Ten shaft ends on each crawler need the same retainer, held by one countersunk M6 screw in the shaft's axis, which makes 250 a year. It has to keep three kinds of part from sliding off: wheel hubs and lift arms with a hexagon bore 12 mm across flats, and sprockets with a 20 mm bore whose keyway reaches 12.8 mm from the axis. The arms' ends are 24 mm across, and the other faces are larger. In every case the shaft stops 0.4 mm short of the part's face. At the sprockets a fixed cover stands 5.2 mm from that face, and retainer and screw turn beside it. Some of these places are under dirty water.

One washer for all ten places must suit the worst of each. The sprocket's bore sets the diameter: 26 mm leaves a ring 3 mm wide round the 20 mm bore and still covers the hexagons' corners, which are 13.9 mm across.

The cover sets the thickness. At 4.5 mm the washer turns 0.7 mm away from it, and only if the screw's head is sunk flush. The countersink is 3.4 mm deep, so 1.1 mm of straight hole remains under the head. Because the shaft stops short, the screw clamps the washer on the part and not on the shaft.

It is turned from stainless 303 bar, drilled and countersunk, then tumbled and passivated for the wet places.

The model, in FreeCAD:

```python
"""End washer."""

import FreeCAD as App
import Part
from FreeCAD import Vector

CLEAR = {1.6: 1.8, 2: 2.4, 3: 3.4, 4: 4.5, 5: 5.5, 6: 6.6, 8: 9}
SINK = {3: 6.72, 4: 8.96, 5: 11.2, 6: 13.44, 8: 17.92}  # ISO 10642 heads
NZ = Vector(0, 0, -1)

END_WASHER_T = 4.5

washer = Part.makeCylinder(26 / 2, END_WASHER_T)
rims = [e for e in washer.Edges if isinstance(e.Curve, Part.Circle)]
washer = washer.makeChamfer(0.5, rims)

top = Vector(0, 0, END_WASHER_T)
drill = Part.makeCylinder(CLEAR[6] / 2, END_WASHER_T, top, NZ)
sink = Part.makeCone(SINK[6] / 2, 0.5, SINK[6] / 2 - 0.5, top, NZ)
washer = washer.cut(drill).cut(sink)

result = washer.removeSplitter()
Part.show(result)
```
